Lower skin of a drone's left wing panel. Datum in mm: x out from the aircraft's centre, y aft from the root's leading edge.
- Section NACA 4412: chord 300 to x 560, then tapering to 180 at x 1520, where the leading edge lies at y 34.
- Meets the upper skin at the leading edge and at the wing's 2 mm trailing edge, a fixed wing centre ending at x 120, and the tip at x 1520.
- Carbon spars inside hold it at x 530 only. It gets 35 K warmer than when built.
- Clear two bolt bushes, 15 across, at x 530, y 44 and 184, and a plug, 14 × 46, at y 138 between them.
- Clear a servo housing, 61 × 60, centred at (1134, 140) and turned 5.1° with the hinge.
- An aileron 560 long, nose radius 7.4, hinges about (1160, 194), swept forward 5.1°.
- 2.2 mm screws at (1512, 80), (1512, 140) and (1446, 168).
- Lift on the outer wing at 3.8 g: 222 N.

One skin 1.4 m long with a shallow curve is a natural vacuum forming. I use ASA, which stands sunlight, with a wall of 0.9 mm, and leave most of the bending to the spars. The openings are routed and drilled in the formed skin.

Heat settles the inner end. ASA grows about 3.3 mm a metre in 35 K, so the 0.41 m from the fixed station inward grows 1.4 mm. The skin starts 1.8 mm outside the wing centre and can't push against it.

The bush holes are 15.5 mm, and the plug's window leaves 1 mm all round. The servo's opening fits with 0.4 mm, since the housing's rim fills it from inside.

The aileron's notch is 562 mm long, 1 mm more at each end. Its front edge lies 5.5 mm ahead of the hinge, so the skin laps the aileron's round nose and keeps the slot small. The leading edge is trimmed 0.075 mm for the bond with the upper skin.

CAD program (build123d, mm):

```python
"""Lower skin left."""

import math
from functools import cache
from build123d import *

GLUE = 0.15  # bond line
SEAM = GLUE / 2  # what each formed shell is trimmed back for it
CLEAR = {2: 2.4, 3: 3.4, 4: 4.5, 5: 5.5, 6: 6.6}  # ISO 273 clearance holes
ROOT_X, KINK_X, TIP_X = 120, 560, 1520
ROOT_CHORD, TIP_CHORD, TIP_SWEEP = 300, 180, 34
WING_THICKNESS, WING_CAMBER = 0.12, 0.04  # NACA 4412
SKIN = 0.9
TRAILING_EDGE = 2  # its thickness
BOOM_X = 530
SKIN_GAP = 1.8
BOOM_BOLT_Y = (44, 184)
PLUG_Y = 138
PLUG_L = 46
PLUG_W = 14
SKIN_HOLE_D = (12, 15.5)
AILERON_X = 1160
AILERON_LENGTH = 560
AILERON_CHORD = 52
AILERON_Z = 5.7
HINGE_GAP = 1
HINGE_DEPTH = 12
SHROUD = 5.5
HINGE_PLAY = 2.5
TIP_SCREW_X = TIP_X - 8
TIP_SCREW_Y = (80, 140)
TIP_PIN_X = TIP_X + 8
SERVO_REACH = 48
BAY_X = (-52, 9)
BAY_Y = (-38, 22)
Z = Vector(0, 0, 1)
ADD = Mode.ADD
CUT = Mode.SUBTRACT


def sin(degrees):
    return math.sin(math.radians(degrees))


def cos(degrees):
    return math.cos(math.radians(degrees))


def block(xs, ys, zs, mode=ADD, r=0, along=Axis.Z):
    """A box between these limits, with its edges along one axis rounded to r."""
    (x0, x1), (y0, y1), (z0, z1) = sorted(xs), sorted(ys), sorted(zs)
    box = Solid.make_box(x1 - x0, y1 - y0, z1 - z0, Plane((x0, y0, z0)))
    add(box.fillet(r, box.edges().filter_by(along)) if r else box, mode=mode)


def boss(starts, way, d, length, mode=ADD):
    """A cylinder from one point, or from each of a list of points."""
    add([Solid.make_cylinder(d / 2, length, Plane(Vector(p), z_dir=Vector(way))) for p in (starts if isinstance(starts, list) else [starts])], mode=mode)


def bore(starts, way, d, length, lead_in=0):
    boss(starts, way, d, length, CUT)
    if lead_in:
        add([Solid.make_cone(d / 2 + lead_in, d / 2, lead_in, Plane(Vector(p), z_dir=Vector(way))) for p in (starts if isinstance(starts, list) else [starts])], mode=CUT)


def point(place, *xyz):
    return (place * Pos(*xyz)).position


def foil_height(u, chord, side, thickness, camber):
    """The upper (side 1) or lower (-1) surface of a four-digit NACA section, u behind its leading edge."""
    t = min(max(u / chord, 0), 1)
    half = 5 * thickness * (0.2969 * t ** 0.5 - 0.126 * t - 0.3516 * t ** 2 + 0.2843 * t ** 3 - 0.1036 * t ** 4)
    middle = camber * ((0.8 * t - t * t) / 0.16 if t < 0.4 else (0.2 + 0.8 * t - t * t) / 0.36)
    return chord * (middle + side * half) + side * t * TRAILING_EDGE / 2


def foil_points(chord, side, inset=0, end=None, thickness=WING_THICKNESS, camber=WING_CAMBER, count=18):
    """One surface from the leading edge to end, or so far inside it."""
    end, points = end or chord, [(inset, 0)]
    for k in range(1, count + 1):
        u = inset + (end - inset) * (0.75 * (k / count) ** 2 + 0.25 * (k / count) ** 3)
        near = [side * foil_height(u + inset * sin(a), chord, side, thickness, camber) - inset * cos(a) for a in (range(-90, 91, 5) if inset else [0])]
        points.append((u, side * min(near)))
    return points


def foil_edge(x, lead, points, side):
    way = Vector(0, *points[-1]) - Vector(0, *points[-2])
    return Edge.make_spline([Vector(x, lead + u, v) for u, v in points], [Vector(0, 0, side * abs(points[1][1])), way * 1.06], parameters=list(range(len(points))), scale=False)


def wing_station(x):
    """Leading edge and chord at x."""
    t = max(x - KINK_X, 0) / (TIP_X - KINK_X)
    return TIP_SWEEP * t, ROOT_CHORD + (TIP_CHORD - ROOT_CHORD) * t


TRAILING_SWEEP = math.degrees(math.atan((ROOT_CHORD - TIP_SWEEP - TIP_CHORD) / (TIP_X - KINK_X)))
AILERON_HINGE = Pos(AILERON_X, sum(wing_station(AILERON_X)) - AILERON_CHORD / cos(TRAILING_SWEEP), AILERON_Z) * Rot(0, 0, -TRAILING_SWEEP)  # in the wing
AILERON_SERVO = AILERON_HINGE * Pos(0, -SERVO_REACH, 1) * Rot(2.3, 0, 0)


def window(xs, ys, r=0, mode=CUT):
    """A rectangle between these limits, in the sketch being drawn."""
    with Locations((sum(xs) / 2, sum(ys) / 2)):
        size = abs(xs[1] - xs[0]), abs(ys[1] - ys[0])
        RectangleRounded(*size, r, mode=mode) if r else Rectangle(*size, mode=mode)


def skin_section(x, lead, chord, side, skin, end=None, **foil):
    outer, inner = (foil_edge(x, lead, foil_points(chord, side, inset, end, **foil), side) for inset in (0, skin))
    return Wire([outer, Edge.make_line(outer @ 1, inner @ 1), inner, Edge.make_line(inner @ 0, outer @ 0)])


def bay_opening(at, play, zs):
    with BuildPart() as prism:
        block((BAY_X[0] - play, BAY_X[1] + play), (BAY_Y[0] - play, BAY_Y[1] + play), zs, r=4 + play)
    return at * prism.part


NOTCH_HALF, NOTCH_R = AILERON_LENGTH / 2 + HINGE_GAP, 2
AILERON_PIN = (HINGE_PLAY - NOTCH_HALF - HINGE_DEPTH, NOTCH_HALF + HINGE_DEPTH / 2, round((TIP_PIN_X - AILERON_X) / cos(TRAILING_SWEEP)) + 0.5)  # along the hinge: its inner end, its screw and its outer end
AILERON_PIN_AT = point(AILERON_HINGE, AILERON_PIN[1], 0, 0)
SKIN_SCREWS = [(TIP_SCREW_X, y) for y in TIP_SCREW_Y] + [(AILERON_PIN_AT.X, AILERON_PIN_AT.Y)]


@cache
def wing_skin(side):
    with BuildPart() as skin:
        add(Solid.make_loft([skin_section(x, *wing_station(x), side, SKIN) for x in (ROOT_X + SKIN_GAP, KINK_X, TIP_X - SEAM)], True))
        block((0, TIP_X), (-5, 50), (-SEAM, SEAM), CUT)
        with BuildSketch(Plane(AILERON_HINGE).offset(-20)):
            window((-NOTCH_HALF, NOTCH_HALF), (-SHROUD, 80), NOTCH_R, ADD)
        extrude(amount=40, mode=CUT)
        if side > 0:
            bore((BOOM_X, BOOM_BOLT_Y[0], 0), Z, SKIN_HOLE_D[0], 40)
        else:
            bore([(BOOM_X, y, 0) for y in BOOM_BOLT_Y], -Z, SKIN_HOLE_D[1], 20)
            block((BOOM_X - PLUG_W / 2 - 1, BOOM_X + PLUG_W / 2 + 1), (PLUG_Y - PLUG_L / 2 - 1, PLUG_Y + PLUG_L / 2 + 1), (0, -20), CUT, 2.5)
            add(bay_opening(AILERON_SERVO, 0.4, (-15, -5)), mode=CUT)
            bore([(x, y, 0) for x, y in SKIN_SCREWS], -Z, CLEAR[2], 20)
    return skin.part


result = wing_skin(-1)
```
